This is the lower half of a rack for 90 test tubes. It stands on the bench, seats each round bottom and guides each tube at mid-height. Datum: footprint centre at bench level; x along, y rearward, z up; mm.

- Tubes: 12 to 13 diameter, 15 x 6 places, pitch 16, centred; guides 13.2 to 14 clear.
- Upper half's rear wall: y 49.5 to 52.5, 192 long. Lock permanently into its slots, 3.9 wide x 3.3 high, at x ±40, ±88, z 32 and x ±24, ±72, z 4.6. Each opens at y 50.9 into a recess 6 x 4.5.
- Upper half's front catches: they enter from above at x ±40, ±88, y -46.9. Shanks 4.6 x 1.6, 5.8 over barbs, hooking under z 28. Their legs end at z 33.6.
- Load: 30 N over the places, standing or hung from the upper half.
- No sway; drains; steam at 121 °C.
- 100,000 a year.

Seats and guides must lie one above the other with open space between. I mould floor, front wall and middle grid flat in one piece of polypropylene, then fold it on two 0.35 mm webs. Every opening then lies along one pull, and the material bears the steam.

Guides are 13.6 mm at the mouth and 13.5 mm after draft. Seats are diamonds 7 mm across the flats, which stop a 12 mm round end and drain at their corners.

The rear tabs are split into 1 mm prongs with 0.6 mm barbs. Slots 3 mm deep beside them give 4.55 mm of free length, so entering a 3.9 mm slot strains them 1.5 x 1 x 0.45 / 4.55² = 3.3%.

Collars 2.5 mm deep under the grid's front holes give the catches their face at z 28. They also press on the front wall, as its ribs press on the floor, which holds the folds square. Openings beside the snaps have 6 mm corners, to leave material round holes and slots.

The part in build123d (millimetres):

```python
"""Rack base. The origin lies at the floor's underside, 3 mm above the bench: add 3 to z for the brief's heights."""

from functools import cache
from math import copysign, pi, radians, tan
from build123d import *

COLUMNS, ROWS, PITCH = 15, 6, 16
OPENING, OPENING_R, MOUTH_R = 13.6, 2, 0.8
WIDE_R = 6  # at the grids' four corners, and at one corner of each place in the top grid's front row
SEAT, DRAIN, DIAMOND_R = 7, 9, 1  # diamonds under and between the tubes, across the flats
LENGTH, WIDTH, CORNER_R = 248, 105, 10
MIDDLE = 33.5
WALL = 3  # the walls, both grids and the floor's rim
FLOOR = 2.5
DRAFT, STEEP = 1, 3  # the steeper draft leads a snap in, or lets steel shut on steel
FIELD_LENGTH, FIELD_WIDTH = 238, 92  # the floor's sunken field
RIM_R, EDGE_R = 1.2, 0.5
NOTCH, NOTCH_DEPTH, NOTCH_R = 2, 3, 0.8
FOOT, FOOT_D, FOOT_X, FOOT_Y, FOOT_TAPER = 3, 4.5, 115, 48, 0.2
FOOT_BORE = 2
STUB, STUB_D = 2.5, 2.5  # stubs prop the loaded floor, and are shorter than the feet so that the empty rack doesn't rock
STUBS = [(side * x * PITCH, side * y * PITCH) for side in (-1, 1) for x, y in ((0.5, 1.5), (4, 1), (4, -1))]
WALL_LENGTH, POST, INNER_POST = 192, 14, 40.5
OUTER_POST = (WALL_LENGTH - POST) / 2
POSTS = [-OUTER_POST, -INNER_POST, INNER_POST, OUTER_POST]
BARS = [n * PITCH for n in (-5.5, -2.5, 2.5, 5.5)]  # the grid bars behind the posts: ribs and snaps stand here, between the tubes
RAIL, WINDOW_R = 7.5, 2
MARK_D = 5
MARK_DEPTH = 0.1
FOLD_MARK_D, FOLD_MARK_X, FOLD_MARK_OFFSET = 6, 67, 2  # three half marks along each fold, kept clear of the web
SEAM, SEAM_OFFSET = 0.4, 4.5
FOLD_R = 1.2
WEB, ROOT = 0.35, 0.4  # the web, and its rounded run-out into each panel
LAND = pi / 2 * (FOLD_R - WEB / 2)
PLAY = 0.1
GAP = 0.5  # each fold stays open inside, to be rinsed
SETBACK = WALL + GAP  # from a fold's outer corner to its panels' inner edges
RIB, RIB_WIDTH, CREST = 9, 1.8, 6.4  # ribs on the posts: length, thickness, and reach behind the wall's outer face
NIP = 0.05  # at a fold, a stop's tip is drawn so far into the panel that it presses on, its root about twice as far: no free play
REAR_PRONG, FRONT_PRONG, SLIT = 1, 1.5, 1.6  # the front prongs carry the load when the top grid is lifted
BARB = 0.6
NOSE = 1.5
NOSE_DROP = 0.8
CLEAR, LATCH = 0.15, 0.05  # room round a tab in its hole, and behind a seated barb
REAR_HOLE, FRONT_HOLE = (2 * (prong + CLEAR) + SLIT for prong in (REAR_PRONG, FRONT_PRONG))
SLOT_DEPTH = 3  # slots that free the rear prongs
RECESS_DEPTH = 1.6
FLOOR_SNAPS = [n * PITCH for n in (-4.5, -1.5, 1.5, 4.5)]  # on the floor's rear edge, between the seats and clear of the ribs
PEG, HOLE_R = 1.6, 0.3  # the front prongs' depth, and the corners of their holes
COLLAR, COLLAR_WALL = 2.5, 1  # collars under the middle grid give the front prongs length to bend, and are that fold's stops
PEG_Y = WIDTH / 2 - CREST + PEG / 2
PIP_D, GRID_GATE, FLOOR_GATE = 2.5, (PITCH / 2, 0), (PITCH / 2, (FIELD_WIDTH + WIDTH) / 4 - WALL / 2)
LOWER_SPAN = MIDDLE - FOOT
HANGING = (Align.CENTER, Align.CENTER, Align.MAX)


def sides(part):
    """The faces of a flat panel or feature that lie along the mould's pull."""
    return part.faces().filter_by(Plane.XY, reverse=True)


def fold_reliefs(span, folds):
    """The room that lets a panel fold, along its +y (1) and -y (-1) edges."""
    edge = span / 2
    root = (edge - FOLD_R - ROOT, WEB)
    with BuildPart() as relief:
        with BuildSketch(Plane.YZ) as profile:
            Polygon((edge - FOLD_R, 0), (edge + PLAY, 0), (edge + PLAY, WALL), (edge - SETBACK, WALL),
                    root, (edge - FOLD_R, WEB), align=None)
            fillet(profile.vertices().sort_by_distance(root)[0], ROOT)
        extrude(amount=(WALL_LENGTH + NOTCH) / 2, both=True)
    return [relief.part.rotate(Axis.Z, 0 if side > 0 else 180) for side in folds]


def plate(folds, gate):
    """A tier's round-cornered plate, notched at the ends of the walls, with its gate's pip."""
    with BuildPart() as part:
        with BuildSketch(Plane.XY.offset(WALL)):
            RectangleRounded(LENGTH, WIDTH, CORNER_R)
        extrude(amount=-WALL, taper=DRAFT)
        fillet(part.edges().group_by(Axis.Z)[0], RIM_R)
        with BuildSketch():
            with GridLocations(WALL_LENGTH + NOTCH, WIDTH, 2, 2):
                RectangleRounded(NOTCH, 2 * NOTCH_DEPTH, NOTCH_R)
        extrude(amount=WALL, taper=DRAFT, mode=Mode.SUBTRACT)
        add(fold_reliefs(WIDTH, folds), mode=Mode.SUBTRACT)
        with Locations((*gate, CREST)):
            Cone(PIP_D / 2, PIP_D / 2 - FOOT_TAPER, CREST - WALL, align=HANGING)
    return part.part


@cache
def opening(wide):
    """The room of one tube's opening with its rounded mouth; wide lists the corners that have the large radius."""
    with BuildPart() as room:
        with BuildSketch():
            Rectangle(OPENING, OPENING)
        extrude(amount=WALL, taper=DRAFT)
        for x, y in ((1, 1), (-1, 1), (-1, -1), (1, -1)):
            edge = room.edges().sort_by_distance((x * OPENING / 2, y * OPENING / 2, WALL / 2))[0]
            fillet(edge, WIDE_R if (x, y) in wide else OPENING_R)
        Box(PITCH - PLAY, PITCH - PLAY, MOUTH_R, align=HANGING)
        fillet(room.faces().filter_by(Plane.XY).sort_by(Axis.Z)[1].inner_wires()[0].edges(), MOUTH_R)
    return room.part


def openings(top):
    """All the openings of a grid; its front row lies at +y."""
    last_x, last_y = (COLUMNS - 1) * PITCH / 2, (ROWS - 1) * PITCH / 2
    rooms = []
    for place in GridLocations(PITCH, PITCH, COLUMNS, ROWS).local_locations:
        x, y, _ = place.position
        corner = ((copysign(1, x), copysign(1, y)),) if (abs(x), abs(y)) == (last_x, last_y) else ()
        front = ((-1, 1),) if top and y == last_y else ()
        # The middle grid has wide corners beside its snaps too
        snap = tuple((side, copysign(1, y)) for side in (-1, 1) if not top and abs(y) == last_y and x + side * PITCH / 2 in BARS)
        rooms.append(place * opening(corner + front + snap))
    return rooms


def prongs(prong, root, reach):
    """A snap's outline along +y, from root, with its catch faces at reach."""
    inner, outer = SLIT / 2, SLIT / 2 + prong
    with BuildSketch() as snap:
        Polygon((inner, root), (outer, root), (outer, reach), (outer + BARB, reach),
                (outer + BARB - NOSE_DROP, reach + NOSE), (inner, reach + NOSE), align=None)
        mirror(about=Plane.YZ)
    return snap.sketch


def rib(outline):
    """A rib of that outline on a wall's inner face, sloping down from its foot at y = 0."""
    with BuildPart() as part:
        with BuildSketch(Plane.XY.offset(CREST)):
            add(outline)
        extrude(amount=WALL / 2 - CREST)
        draft(sides(part), Plane.XY.offset(CREST), DRAFT)
        split(bisect_by=Plane((0, -RIB, WALL), z_dir=(0, 1, -2)))
    return part.part


def stops(span, side, nip=NIP):
    """The ribs at a wall's +y (1) or -y (-1) edge, which bear on the tier there."""
    with BuildSketch() as outline:
        Rectangle(RIB_WIDTH, RIB, align=(Align.CENTER, Align.MAX))
    return [Rot(0, 0, 0 if side > 0 else 180) * Pos(x, span / 2 - WALL + nip) * rib(outline.sketch) for x in BARS]


def wall(span, rail, marks, folds=(1, -1)):
    """Four posts with a rail along each fold; marks: the y of the ejector marks."""
    sill, head = rail - span / 2, span / 2 - rail if 1 in folds else span
    with BuildPart() as part:
        with BuildSketch():
            Rectangle(WALL_LENGTH, span)
        extrude(amount=WALL)
        draft(sides(part), Plane.XY, -DRAFT)
        with BuildSketch():
            for left, right in zip(POSTS, POSTS[1:]):
                with Locations(((left + right) / 2, (sill + head) / 2)):
                    RectangleRounded(right - left - POST, head - sill, WINDOW_R)
        extrude(amount=WALL, taper=DRAFT, mode=Mode.SUBTRACT)
        fillet([e for e in part.edges().group_by(Axis.Z)[0]
                if abs(e.center().X) < OUTER_POST and abs(e.center().Y) < span / 2 - PLAY], EDGE_R)
        add(fold_reliefs(span, folds), mode=Mode.SUBTRACT)
        with BuildSketch():
            with Locations([(0, side * span / 2) for side in folds]):
                with GridLocations(FOLD_MARK_X, 0, 3, 1):
                    Circle(FOLD_MARK_D / 2)
                Rectangle(LENGTH, 2 * FOLD_MARK_OFFSET, mode=Mode.SUBTRACT)
            with Locations([(x, y) for x in POSTS for y in marks]):
                Circle(MARK_D / 2)
            with Locations([(0, side * (span / 2 - SEAM_OFFSET)) for side in folds]):
                Rectangle(LENGTH, SEAM)
        extrude(amount=MARK_DEPTH, mode=Mode.SUBTRACT)
    return part.part


def rear_room(snaps):
    """The room for the rear wall in a tier's -y edge, which leaves a snap standing at each x of snaps"""
    rear, snap = WALL + PLAY - WIDTH / 2, prongs(REAR_PRONG, 0, PLAY + WALL - RECESS_DEPTH + LATCH)
    with BuildPart() as room:
        with BuildSketch():
            with Locations((0, rear)):
                Rectangle(WALL_LENGTH + NOTCH, 2 * WALL, align=(Align.CENTER, Align.MAX))
            with Locations([(x, rear) for x in snaps]):
                with GridLocations(SLIT + REAR_PRONG, 0, 3, 1):
                    SlotOverall(2 * SLOT_DEPTH, SLIT, rotation=90)
                add(snap, rotation=180, mode=Mode.SUBTRACT)
        extrude(amount=WALL)
        draft(sides(room), Plane.XY.offset(WALL), DRAFT)
    return room.part


def middle_grid():
    rooms = [rear_room(BARS), *openings(top=False)]
    inner, outer = PEG_Y - PEG / 2 - CLEAR - COLLAR_WALL, WIDTH / 2 - WALL + NIP
    with BuildPart() as part:
        add(plate(folds=(1,), gate=GRID_GATE))
        with BuildSketch(Plane.XY.offset(WALL + COLLAR)):  # collars
            with Locations([(x, (inner + outer) / 2) for x in BARS]):
                RectangleRounded(FRONT_HOLE + 2 * COLLAR_WALL, outer - inner, HOLE_R + COLLAR_WALL)
        extrude(amount=-WALL, taper=-DRAFT)
        with BuildSketch(Plane.XY.offset(WALL + COLLAR)):  # holes for the front snaps
            with Locations([(x, PEG_Y) for x in BARS]):
                RectangleRounded(FRONT_HOLE, PEG + 2 * CLEAR, HOLE_R)
        extrude(amount=-WALL - COLLAR, taper=-STEEP, mode=Mode.SUBTRACT)
        add(rooms, mode=Mode.SUBTRACT)
    return part.part


def lower_wall():
    with BuildPart() as part:
        add(wall(LOWER_SPAN, RAIL, marks=[0]))
        add(stops(LOWER_SPAN, 1))
    return part.part


def floor():
    room = rear_room(FLOOR_SNAPS).rotate(Axis.Z, 180)
    with BuildPart() as part:
        add(plate(folds=(-1,), gate=FLOOR_GATE))
        add(room, mode=Mode.SUBTRACT)
        with BuildSketch(Plane.XY.offset(WALL)):
            RectangleRounded(FIELD_LENGTH, FIELD_WIDTH, EDGE_R)
        extrude(amount=FLOOR - WALL, taper=DRAFT, mode=Mode.SUBTRACT)
        with GridLocations(2 * FOOT_X, 2 * FOOT_Y, 2, 2):
            Cone(FOOT_D / 2 - FOOT_TAPER, FOOT_D / 2, FOOT, align=HANGING)
        with Locations(STUBS):
            Cone(STUB_D / 2 - FOOT_TAPER, STUB_D / 2, STUB, align=HANGING)
        soles, tips, underside = part.faces().filter_by(Plane.XY).group_by(Axis.Z)[:3]
        fillet(soles.edges() + tips.edges() + [wire.edge() for wire in underside[0].inner_wires()], EDGE_R)
        with GridLocations(2 * FOOT_X, 2 * FOOT_Y, 2, 2):
            Cone(FOOT_BORE / 2 + FOOT_TAPER, FOOT_BORE / 2, FOOT, align=HANGING, mode=Mode.SUBTRACT)
        with BuildSketch():
            with GridLocations(PITCH, PITCH, COLUMNS, ROWS):
                RectangleRounded(SEAT, SEAT, DIAMOND_R, rotation=45)
            with GridLocations(PITCH, PITCH, COLUMNS - 1, ROWS - 1):
                RectangleRounded(DRAIN, DRAIN, DIAMOND_R, rotation=45)
        extrude(amount=FLOOR, taper=DRAFT, mode=Mode.SUBTRACT)
    return part.part


def top_grid():
    rooms = openings(top=True)
    with BuildPart() as part:
        add(plate(folds=(1, -1), gate=GRID_GATE))
        add(rooms, mode=Mode.SUBTRACT)
    return part.part


def hinge(folded):
    """The web from a panel's edge at y = 0 to the next panel."""
    outer, inner = WALL_LENGTH / 2, WALL_LENGTH / 2 + WEB * tan(radians(DRAFT))
    with BuildPart() as web:
        with BuildSketch(Plane.XZ):
            Polygon((-outer, 0), (outer, 0), (inner, WEB), (-inner, WEB), align=None)
        if folded:
            revolve(axis=Axis((0, 0, FOLD_R), (1, 0, 0)), revolution_arc=90)
        else:
            extrude(amount=-LAND)
    return web.part


BASE = {middle_grid: WIDTH, lower_wall: LOWER_SPAN, floor: WIDTH}


def places(chain, folded):
    """Where each panel of a chain lies, with the floor or the top grid at the origin."""
    across = Pos(0, FOLD_R, FOLD_R) * Rot(90, 0, 0) if folded else Pos(0, LAND, 0)
    found, edge = {}, Location()
    for panel, span in chain.items():
        half = Pos(0, span / 2 - FOLD_R)
        found[panel] = edge * half
        edge = found[panel] * half * across
    origin = found[floor if floor in chain else top_grid]
    return {panel: origin.inverse() * place for panel, place in found.items()}


folded = True
chain = BASE
folded = folded

at = places(chain, folded)
panels = [at[panel] * panel() for panel in chain]
webs = [at[panel] * Pos(0, chain[panel] / 2 - FOLD_R) * hinge(folded) for panel in list(chain)[:-1]]
with BuildPart() as part:
    add(panels + webs)

result = part.part
```
